A die casting machine stands on two welded bases, bolted end to end. This part is the end of the smaller one, which carries the shot unit.

Positions are (y, z) in mm, from the bases' middle and underside.

- It meets a faced pad on the main base, 690 wide and 345 high, with tapped M16 holes at y ±318 and z 75, 135, 195 and 255.
- Behind it stand a sole plate up to z 19, two webs with outer faces at y ±290, and side plates from z 277 up. The screws must be reached from outside.
- Hose ends pass through it: two of 81 across corners at (-90, 85) and (10, 85), two of 37 at (-250, 85) and (-180, 85).
- The shot's force bypasses the joint. At worst it carries the shot unit's estimated 2.3 t as shear.

We need 60 a year.

The joint must hold two bases in line and let four hoses through, so the part is a frame: 690 x 345 mm outside, with a window of 572 x 230 mm. The window starts at z 40, which clears the large hose ends by 4.6 mm.

It is flame cut from S235 plate, which suits this thickness and welds to the sole and webs. Welding pulls such a frame out of flat. It is therefore faced and drilled on the finished base, and is then 28.5 mm thick.

The eight holes are 17.5 mm for M16. They lie 28 mm outside the webs, where a socket reaches the heads, and the top pair still clears the side plates. The frame's sides are 59 mm wide to carry them.

The load is small: 2,300 kg x 9.81 / 8 = 2.8 kN of shear a screw. An M16x50 screw still reaches 21.5 mm into the pad.

The part in build123d (millimetres):

```python
"""Joint flange."""

from functools import cache
from math import acos, sin, tan
from build123d import *

def rect(us, vs, r=0):
    """Corners of a rectangle; a single number is a half width."""
    (u0, u1), (v0, v1) = (s if isinstance(s, (tuple, list)) else (-s, s) for s in (us, vs))
    return [(u0, v0, r), (u1, v0, r), (u1, v1, r), (u0, v1, r)]


def grid(us, vs):
    return [(u, v) for u in us for v in vs]


CLEAR = {4: 4.5, 5: 5.5, 6: 6.6, 8: 9, 10: 11, 12: 13.5, 16: 17.5, 20: 22, 24: 26}  # ISO 273
BASE_H = 350
JOINT_FLANGE_T = 28.5
JOINT_SCREWS = grid((-318, 318), range(75, 256, 60))
SHOT_BASE_Y = 345
GREY = "#5b6875 paint"
S235 = "mild steel S235"
ADD = Mode.ADD
CUT = Mode.SUBTRACT
WAYS = {"+X": (1, 0, 0), "-X": (-1, 0, 0), "+Y": (0, 1, 0), "-Y": (0, -1, 0), "+Z": (0, 0, 1), "-Z": (0, 0, -1)}
CENTRE = [(0, 0)]


def square_to(axis, level):
    return {"X": Plane.YZ.offset(level), "Y": Plane.XZ.offset(-level), "Z": Plane.XY.offset(level)}[axis]


def outline(points):
    """A face through corners (u, v) or (u, v, radius)."""
    corners = []
    for before, here, after in zip([points[-1], *points], points, [*points[1:], points[0]]):
        p = Vector(*here[:2])
        if len(here) < 3 or not here[2]:
            corners.append([p])
            continue
        a, b = (Vector(*before[:2]) - p).normalized(), (Vector(*after[:2]) - p).normalized()
        half = acos(a.dot(b)) / 2
        reach = here[2] / tan(half)
        corners.append([p + a * reach, p + (a + b).normalized() * (here[2] / sin(half) - here[2]), p + b * reach])
    edges = []
    for here, after in zip(corners, [*corners[1:], corners[0]]):
        if len(here) == 3:
            edges.append(Edge.make_three_point_arc(*here))
        if (after[0] - here[-1]).length > 1e-6:
            edges.append(Edge.make_line(here[-1], after[0]))
    return Face(Wire(edges))


def prism(axis, shape, a, b, mode=ADD):
    """Sketches a face or its corners square to the axis, and extrudes it from a to b."""
    with BuildSketch(square_to(axis, min(a, b))) as sketch:
        add(shape if isinstance(shape, Face) else outline(shape))
    extrude(sketch.sketch, amount=abs(b - a), dir=WAYS["+" + axis], mode=mode)


def block(xs, ys, zs, mode=ADD, r=0):
    prism("Z", rect(xs, ys, r), *(zs if isinstance(zs, (tuple, list)) else (-zs, zs)), mode)


def boss(axis, d, a, b, places=CENTRE, mode=ADD):
    with BuildSketch(square_to(axis, min(a, b))) as sketch:
        with Locations(*places):
            Circle(d / 2)
    extrude(sketch.sketch, amount=abs(b - a), dir=WAYS["+" + axis], mode=mode)


def holes(axis, d, a, b, places=CENTRE):
    boss(axis, d, a, b, places, CUT)


PIECES = {}


def listed(name, shape, **entry):
    PIECES[name] = entry
    shape.label = name
    return shape


def piece(**entry):
    """Lists what make_joint_flange() builds as the piece "Joint flange"."""
    def wrap(function):
        word = function.__name__.removeprefix("make_")
        folder = {} if "bought" in entry else {"folder": word}
        return cache(lambda: listed(word.replace("_", " ").capitalize(), function(), **folder, **entry))
    return wrap


def made(material, finish, **more):
    return piece(material=material, finish=finish, **more)


def joint_frame(t, top, d):
    with BuildPart() as p:
        block(SHOT_BASE_Y, (0, top), (0, t))
        block(286, (40, 270), (0, t), CUT, r=20)
        holes("Z", d, 0, t, JOINT_SCREWS)
    return p.part


@made(S235, GREY)
def make_joint_flange():
    """Drawn lying down: x and y are the brief's y and z, and z = 0 is the face that meets the pad."""
    return joint_frame(JOINT_FLANGE_T, BASE_H - 5, CLEAR[16])


result = make_joint_flange()
```
